The fork at the end of a robot's forearm holds the tilting tool head and its drive. Datum: the middle of the tilt axis, y along it, x toward the tool.

- Forearm: face x −308, Ø120, spigot Ø80, six M6 on Ø104, one 6 mm dowel at radius 52.
- Tilt head: 126 mm wide, rear radius 79, swings ±115°.
- Reducer: face y −83, nose Ø112, flange Ø136, twelve M5 on Ø124.
- Opposite axle: face y 77, pilot Ø80, six M5 on Ø93.
- Motor across the fork at x −182; its plate lies at y −83, with M5 at x −20 and 34, z ±42 from the motor's axis.
- Covers at y ±104, six M5 each.
- Cables come through the neck and cross to the axle's side.
- 30 kg load: about 230 N m at the neck at rest.
- Splashed with coolant, IP54. 300 a year.

Weight here loads every joint behind it, so the fork is A356 aluminium, sand cast with cores. The mould parts between the cheeks. Each cheek is an open bay with walls of about 7 mm, one for the belt and one for cables.

The gap is 134 mm, which leaves 4 mm on each side of the tilt head. Between the cheeks the throat bulges round the motor, and still clears the head's 79 mm rear by 30 mm.

The floor under the reducer is 16 mm thick, for its threads; under the axle it is 10 mm. Both seats are sized in one set-up, since the head would bind on two axes out of line.

At rest the neck's six screws see at most 4 × 230 / (6 × 0.104) = 1.5 kN each. A cast bar and a finger inside give the cables something to be tied to.

The model, in CadQuery:

```python
"""Wrist fork. The brief's datum, the middle of the tilt axis (J5), lies at x = 1013 here; y and z are the same."""

import math
import cadquery as cq

WRIST_X = 1013  # from the origin to the tilt axis, along the forearm
STOCK = 3  # machining stock on castings
DRAFT = 1.1  # degrees
LEAD_IN = 0.8  # chamfer of seats and spigots
DOWEL_HOLES = (10, 12)
PITCH = {5: 0.8, 6: 1}
CENTRE = [(0, 0)]


def polar(radius, angle, centre=(0, 0)):
    return centre[0] + radius * math.cos(math.radians(angle)), centre[1] + radius * math.sin(math.radians(angle))


def bolt_circle(d, count, start=0, centre=(0, 0)):
    return [polar(d / 2, start + 360 * k / count, centre) for k in range(count)]


STAY_D = 12
STAY_FINGER = 26
TIP_X = 705
TIP_SPIGOT = 80
TIP_BOLTS = bolt_circle(104, 6, 30)
TIP_D = 120
TIP_DOWEL = (52, 0)
WRIST_SPOT, J5_MOTOR = (WRIST_X, 0), (WRIST_X - 182.44, 0)
REDUCER_NOSE, REDUCER_FLANGE = 112, 136
REDUCER_BOLTS = bolt_circle(124, 12, 15, WRIST_SPOT)
OVAL = [(WRIST_X, 0, 83), (831, 0, 67)]
OVAL_BOLTS = [polar(end[2] - 6, facing + a, end) for end, facing in zip(OVAL, (0, 180)) for a in (-90, 0, 90)]
FORK_HALF, FORK_GAP, FORK_THROAT, FORK_WALL = 104, 67, 872, 7
FORK_BELLY = 73  # between its two lips the throat is round, about the J5 motor
BELT_FLOOR, CABLE_FLOOR = -83, 77  # inside the two cheeks
J5_PLATE_BOLTS = [(-20, -42), (-20, 42), (34, 42), (34, -42)]
FORK_STAY = (801, 70)
FORK_FINGER = 55
CHEEK_CLIP = (965, -44)
FORK_EDGE = 5
AXLE_PILOT = 80
AXLE_BOLTS = bolt_circle(93, 6, 30, WRIST_SPOT)


def across(level, x=0):
    """A workplane square to J5, with x and z as its own axes."""
    return cq.Workplane("XZ", origin=(x, level, 0))


def rods(d, axis, start, end, spots=CENTRE):
    """Round bars along x or y, from one level to another."""
    if axis == "x":
        return cq.Workplane("YZ", origin=(start, 0, 0)).pushPoints(spots).circle(d / 2).extrude(end - start)
    return across(start).pushPoints(spots).circle(d / 2).extrude(start - end)


def tapped(d, axis, mouth, floor, spots):
    """Tapped holes; the tap drill goes three pitches deeper."""
    drilled = floor + math.copysign(3 * PITCH[d], floor - mouth)
    return rods(d, axis, mouth, floor, spots).union(rods(d - PITCH[d], axis, mouth, drilled, spots))


def lead_in(d, mouth, way):
    """The chamfer at the mouth of a seat."""
    return cq.Solid.makeCone(d / 2 + LEAD_IN, d / 2, LEAD_IN, cq.Vector(*mouth), cq.Vector(*way))


def oval(plane, inset=0):
    """The outline of the wrist's cheeks: a band drawn round two circles."""
    (x1, _, r1), (x2, _, r2) = OVAL
    leave = 90 + math.degrees(math.asin((r1 - r2) / (x1 - x2)))
    r1, r2 = r1 - inset, r2 - inset
    return (
        plane.moveTo(*polar(r1, -leave, (x1, 0)))
        .threePointArc((x1 + r1, 0), polar(r1, leave, (x1, 0)))
        .lineTo(*polar(r2, leave, (x2, 0)))
        .threePointArc((x2 - r2, 0), polar(r2, -leave, (x2, 0)))
        .close()
    )


def fork_gap(plane, grow=0):
    """The room between the cheeks, seen along J5."""
    belly_x = OVAL[1][0]
    x = FORK_THROAT + 10  # centres of the rounded lips
    z = math.sqrt((FORK_BELLY + 10) ** 2 - (x - belly_x) ** 2)
    angle = math.degrees(math.atan2(z, x - belly_x))
    r = 10 + grow
    return (
        plane.moveTo(FORK_THROAT + 300, 110)
        .lineTo(x - r, 110)
        .lineTo(x - r, z)
        .threePointArc(polar(r, 180 + angle / 2, (x, z)), polar(r, 180 + angle, (x, z)))
        .threePointArc((belly_x + FORK_BELLY - grow, 0), polar(r, 180 - angle, (x, -z)))
        .threePointArc(polar(r, 180 - angle / 2, (x, -z)), (x - r, -z))
        .lineTo(x - r, -110)
        .lineTo(FORK_THROAT + 300, -110)
        .close()
    )


def bay(start, end):
    """The room inside the cheeks' walls; it keeps clear of the cover screws."""
    return (
        oval(across(start), FORK_WALL)
        .extrude(start - end)
        .cut(rods(14, "y", start, end, OVAL_BOLTS))
        .edges("|Y")
        .filter(lambda e: abs(e.Center().z) > 1)
        .fillet(5)
    )


def on_cheek_rim(edge):
    """The outer rim of the gap, along both lips and round the nose."""
    c = edge.Center()
    return -FORK_GAP - 1 < c.y < -1 and (abs(c.z) > 70 or c.x > 1000)


def on_neck_joint(edge):
    c = edge.Center()
    return 765 < c.x < 806 and 1 < abs(c.y) < 100


def fork_skin():
    gap = fork_gap(across(0)).extrude(FORK_GAP).faces("<Y").edges().fillet(8)
    cheeks = (
        oval(across(0), -2)
        .extrude(FORK_HALF, taper=DRAFT)
        .cut(gap)
        .edges()
        .filter(on_cheek_rim)
        .fillet(FORK_EDGE)
        .mirror("XZ", union=True)
    )
    slope = math.atan2(65 - TIP_D / 2, 822 - 750)
    t = 120 * math.tan(slope / 2)  # the neck's bend has a radius of 120
    neck = (
        cq.Workplane("XY")
        .moveTo(TIP_X, 0)
        .lineTo(TIP_X, TIP_D / 2)
        .lineTo(750 - t, TIP_D / 2)
        .tangentArcPoint((750 + t * math.cos(slope), TIP_D / 2 + t * math.sin(slope)), relative=False)
        .lineTo(822, 65)
        .lineTo(822, 0)
        .close()
        .revolve(360, (0, 0, 0), (1, 0, 0))
    )
    return cheeks.union(neck).edges().filter(on_neck_joint).fillet(20)


def fork_room():
    middle = bay(CABLE_FLOOR + 8, BELT_FLOOR + 12).cut(
        fork_gap(across(CABLE_FLOOR + 8), FORK_WALL).extrude(CABLE_FLOOR + 8 - (BELT_FLOOR + 12))
    )
    motor = across(BELT_FLOOR - 8, J5_MOTOR[0] + 7).rect(82, 65).extrude(-23).edges("|Y").fillet(5)
    bore = TIP_SPIGOT / 2 - STOCK
    neck = (
        cq.Workplane("XY")
        .polyline([(TIP_X - 10, 0), (TIP_X - 10, bore), (728, bore), (742, 50), (815, 50), (815, 0)])
        .close()
        .revolve(360, (0, 0, 0), (1, 0, 0))
        .edges(cq.selectors.NearestToPointSelector((742, 0, 0)))
        .fillet(8)
    )
    stay = cq.Workplane("XY", origin=(*FORK_STAY, -70)).circle(STAY_D / 2).extrude(140)
    finger = (
        rods(STAY_D - 2, "x", 0, STAY_FINGER)
        .faces(">X")
        .edges()
        .fillet(2)
        .rotate((0, 0, 0), (0, 0, 1), FORK_FINGER)
        .translate((*FORK_STAY, 0))
    )
    return (
        bay(-FORK_HALF - 10, BELT_FLOOR - STOCK)
        .union(bay(FORK_HALF + 10, CABLE_FLOOR + STOCK))
        .union(middle)
        .union(motor)
        .union(rods(REDUCER_NOSE - 2 * STOCK, "y", -FORK_HALF, -FORK_GAP + 5, [WRIST_SPOT]))
        .union(rods(AXLE_PILOT - 2 * STOCK, "y", FORK_HALF, FORK_GAP - 5, [WRIST_SPOT]))
        .union(neck)
        .cut(stay)
        .cut(finger)
    )


fork = fork_skin().cut(fork_room())

# belt side: reducer, motor plate and cover
plate_face = across(BELT_FLOOR - STOCK - 1, 837).rect(106, 106).extrude(-STOCK - 1).edges("|Y").fillet(30)
plate_screws = [(J5_MOTOR[0] + x, z) for x, z in J5_PLATE_BOLTS]
fork = (
    fork.cut(rods(REDUCER_FLANGE + 2, "y", BELT_FLOOR - STOCK - 1, BELT_FLOOR, [WRIST_SPOT]))
    .cut(plate_face)
    .cut(rods(REDUCER_NOSE, "y", BELT_FLOOR, -FORK_GAP + 1, [WRIST_SPOT]))
    .cut(lead_in(REDUCER_NOSE, (WRIST_X, BELT_FLOOR, 0), (0, 1, 0)))
    .cut(tapped(5, "y", BELT_FLOOR, BELT_FLOOR + 11, REDUCER_BOLTS))
    .cut(rods(5, "y", BELT_FLOOR, BELT_FLOOR + 12, plate_screws))
    .cut(tapped(5, "y", -FORK_HALF, -FORK_HALF + 13, OVAL_BOLTS))
)

# cable side: axle, cover and clip
fork = (
    fork.cut(rods(112, "y", CABLE_FLOOR + STOCK + 1, CABLE_FLOOR, [WRIST_SPOT]))
    .cut(rods(AXLE_PILOT, "y", CABLE_FLOOR, FORK_GAP - 1, [WRIST_SPOT]))
    .cut(lead_in(AXLE_PILOT, (WRIST_X, CABLE_FLOOR, 0), (0, -1, 0)))
    .cut(rods(5, "y", CABLE_FLOOR, FORK_GAP, AXLE_BOLTS))
    .cut(tapped(5, "y", FORK_HALF, FORK_HALF - 13, OVAL_BOLTS))
    # J5 zero hole, under the cover's nose screw; at zero a pin passes into the tilt housing
    .cut(rods(4, "y", FORK_HALF - 13, FORK_GAP, [OVAL_BOLTS[1]]))
    .cut(tapped(5, "y", CABLE_FLOOR + STOCK, CABLE_FLOOR + STOCK - 8, [CHEEK_CLIP]))
)

# neck: seat, screws and dowel
fork = (
    fork.cut(rods(TIP_SPIGOT, "x", TIP_X, TIP_X + 7))
    .cut(lead_in(TIP_SPIGOT, (TIP_X, 0, 0), (1, 0, 0)))
    .cut(tapped(6, "x", TIP_X, TIP_X + 16, TIP_BOLTS))
    .cut(rods(6, "x", TIP_X, TIP_X + DOWEL_HOLES[1], [TIP_DOWEL]))
)

result = fork
```
